- Holds a geared motor in a plastic robot housing, in line with a shaft that has two bearings of its own and no flexible coupling.
- Gearbox: 36 mm across; 22 mm pilot, 2 mm high; four M3 threads on radius 14, at 45°.
- Housing: a milled floor 17.5 mm from the motor's axis and parallel to it. Behind the gearbox's face it is hollowed to 37.5 mm across, for the gearbox. Two M3 screws come up through it, 23.5 mm to each side, and can float 0.8 mm sideways. The opposite wall is 19 mm from the axis, but over the plate two screw heads stand out of it, to 17.8 mm from the axis; to the sides there are 38 mm.
- The driven shaft, 14.9 mm across, starts 7 mm in front of the gearbox's face.
- Torque: 1.3 N m peak, both ways.
- The gearbox allows 100 N sideways on its shaft, so the axes must agree within about 0.1 mm.
- Motor warm, up to 60 °C; 60 a year.

Height above the floor is the dimension that counts, because sideways the screws can float. So the plate stands on one edge, and that edge is the reference. The blank is laser-cut from 6.35 mm aluminium with 0.3 mm to spare on that side. The edge is milled and the pilot hole bored from it, 17.5 mm up and 22.02 mm wide. Laser cutting alone would not hold this.

The finished plate is 53 x 35 mm. Its top edge passes 0.3 mm under the screw heads opposite. Its thickness leaves 0.65 mm to the driven shaft and gives the M3 threads in the edge 1.7 mm of metal on each side. They are 7.5 mm deep. At 1.3 N m, the two screws, 47 mm apart, see 1300 / 47 = 28 N each.

Four 3.4 mm holes take the gearbox's screws. Aluminium also keeps the pilot's place when the motor is warm, where plastic would creep.

The model, in CadQuery:

```python
"""Roll motor plate, drawn lying flat: the motor's axis is Z, the gearbox's face is z = 0, and the milled edge is on -Y."""

import math
import cadquery as cq


def pair(u, v):
    return [(-u, v), (u, v)]


def polar(r, *angles):
    return [(r * math.cos(math.radians(a)), r * math.sin(math.radians(a))) for a in angles]


DIAGONALS = (45, 135, 225, 315)
CLEAR = {3: 3.4, 4: 4.5}
NEMA = {  # side, screw square, pilot, shaft, shaft length, corner
    14: (35, 26, 22, 5, 20, 3.5), 17: (42, 31, 22, 5, 24, 4), 23: (56.4, 47.14, 38.1, 8, 21, 4)}
CORE_DRILL, CORE_BEYOND = {3: 2.5, 4: 3.3, 5: 4.2}, 2.5  # for taps
SLEEVE_EDGE = 0.3
MOTOR_PLATE, PLATE_RADIUS, PILOT_PLAY = (53, 35, 6.35), 2, 0.02  # the plate is screwed down on its edge
EDGE_STOCK = 0.3
EDGE_SCREW_X = 23.5
EDGE_THREAD = 7.5
GEARBOX_SCREWS = polar(14, *DIAGONALS)


def tapped_hole(d, depth):
    """Blind thread along +Y from the origin; the core hole runs on to the drill's point."""
    core, floor = CORE_DRILL[d], depth + CORE_BEYOND
    return (
        cq.Workplane("XY")
        .polyline([
            (0, 0), (d / 2, 0), (d / 2, depth),
            (core / 2, depth), (core / 2, floor), (0, floor + 0.3 * core),
        ])
        .close()
        .revolve(360, (0, 0, 0), (0, 1, 0))
    )


def edge_screws(face):
    return pair(EDGE_SCREW_X, face + MOTOR_PLATE[2] / 2)


nema = 17
screws = GEARBOX_SCREWS

width, height, thick = MOTOR_PLATE
milled_off = (
    cq.Workplane("XY")
    .box(width, EDGE_STOCK, thick, centered=(True, False, False))
    .translate((0, -height / 2 - EDGE_STOCK, 0))
)
plate = (
    cq.Workplane("XY")
    .box(width, height + EDGE_STOCK, thick, centered=(True, True, False))
    .edges("|Z").fillet(PLATE_RADIUS)
    .translate((0, -EDGE_STOCK / 2, 0))
    .cut(milled_off)
)
plate = (
    plate.faces(">Z").workplane(origin=(0, 0, thick))
    .hole(NEMA[nema][2] + PILOT_PLAY)
    .faces("<Z").edges(cq.selectors.RadiusNthSelector(-1)).chamfer(SLEEVE_EDGE)
    .faces(">Z").workplane(origin=(0, 0, thick))
    .pushPoints(screws).hole(CLEAR[3])
)
for x, z in edge_screws(0):
    plate = plate.cut(tapped_hole(3, EDGE_THREAD).translate((x, -height / 2, z)))

result = plate
```
